A chip in a test socket rests on this part, which then lifts it out from between the sprung contacts. Datum: socket centre on the board's top face; mm.

- Chip: body 13.97 x 11.43, seated at z 11.6, pushed down with up to 25 N.
- Contacts: noses 13.6 and 11.1 apart on the four sides, none at the corners. The part must pass between them.
- Base: a tower, its top at z 10.4, carries the part at rest. Its bore is 6.6 x 4.1. Recesses beside the bore at (3.3, 0.95) and (-3.3, -0.95), 1.9 wide and 0.85 deep, have their roofs at z 5.3.
- Levers: push up at (-3.7, 2.5) and (3.7, -2.5), sliding outward as they lift 3.3, with up to 16 N together.
- It must stay captive, and stop at 3.5 of lift.
- Air to 105 °C; 10,000 a year.

The plate has to fit between the noses and bridge the tower, so it is 13.2 x 10.7 mm, 0.2 mm clear a side, and 1.2 mm thick, which fills the height from tower to seat. Glass-filled PPS keeps it stiff, and injection moulding makes plate, guides and hooks in one shot.

Two posts run in opposite corners of the bore with 0.1 mm of play. Two legs, 0.8 mm thick, carry hooks with their upper faces at z 1.8. These meet the recess roofs after 3.5 mm. The hooks catch by about 0.5 mm, and pushing them through the bore strains the legs 1.5 × 0.8 × 0.5 / 8.6² = 0.8%. Their toes are chamfered to lead them in.

Windows in the plate let straight cores form the hooks. Ears stand on two corners, where there are no noses, and one takes the gate on its edge, so the scar stays below the seat. The middle of the plate has a 4.5 mm square opening.

The part in build123d (millimetres):

```python
"""Ejector."""

from build123d import *

NOSE_X = 6.7
NOSE_Y = 5.45
PLAY = 0.1
ROOM = 0.15
DRAFT = 0.5
SEAT_Z = 11.6
PLATE_T, PLATE_U, OPENING = 1.2, -0.1, 4.5
EAR_W, EAR_L, EAR_R = 0.9, 0.6, 0.1
PORT_X, PORT_Y, PORT_L, PORT_W = 3.5, 0.95, 1.8, 0.9
BARB = 0.55
BARB_Z = 1.8
TOE_Z = 0.8
SLIDER_W = 1.3
BORE_L = 6.6
BORE_W = 4.1
PLATE_Z = SEAT_Z - PLATE_T
OUTWARD = (Align.MIN, Align.CENTER)
PAIR = [Rot(Z=0), Rot(Z=180)]


def corners(u):
    """The four corners at an offset, x along the diagonal."""
    return [Pos(sx * (NOSE_X + u), sy * (NOSE_Y + u)) * Rot(Z=angle)
            for sx, sy, angle in [(-1, 1, 135), (1, 1, 45), (1, -1, -45), (-1, -1, -135)]]


def span(u):
    return 2 * (NOSE_X + u), 2 * (NOSE_Y + u)


def level(z):
    return Plane.XY.offset(z)


def hanging(plan, top, bottom, taper=DRAFT):
    """A plan extruded downward, narrowing as it goes."""
    with BuildPart() as prism:
        extrude(plan, amount=top - bottom, taper=taper)
        mirror(about=level(top / 2), mode=Mode.REPLACE)
    return prism.part


def port_cores():
    """The room from the ejector's two small windows down to its hooks."""
    with BuildSketch() as ports, Locations(PAIR), Locations((PORT_X, PORT_Y)):
        Rectangle(PORT_W, PORT_L)
    return hanging(ports.sketch, SEAT_Z, BARB_Z)


with BuildPart() as ejector:
    # Two hooked legs
    with BuildSketch(mode=Mode.PRIVATE) as hooks, Locations(PAIR), Locations((OPENING / 2, PORT_Y)):
        Rectangle((BORE_L - OPENING) / 2 + BARB, PORT_L - ROOM, align=OUTWARD)
    add(hanging(hooks.sketch, PLATE_Z, TOE_Z))
    ends = ejector.edges().group_by(Axis.Z)[0].sort_by(Axis.X)
    chamfer([ends[0], ends[-1]], BARB + ROOM)
    # Plate with its two ears
    with BuildSketch(level(PLATE_Z)):
        Rectangle(*span(PLATE_U))
        with Locations(corners(0)[::2]):
            RectangleRounded(2 * EAR_L, EAR_W, EAR_R)
            Rectangle(2 * EAR_L, EAR_W, align=(Align.MAX, Align.CENTER))
        Rectangle(OPENING, OPENING, mode=Mode.SUBTRACT)
    extrude(amount=PLATE_T)
    add(port_cores(), mode=Mode.SUBTRACT)
    # Two sliders, in opposite corners of the tower
    with BuildSketch(mode=Mode.PRIVATE) as sliders, Locations(PAIR), Locations((OPENING / 2, PLAY - BORE_W / 2)):
        Rectangle((BORE_L - OPENING) / 2 - PLAY, SLIDER_W, align=Align.MIN)
    add(hanging(sliders.sketch, PLATE_Z, TOE_Z))

result = ejector.part
```
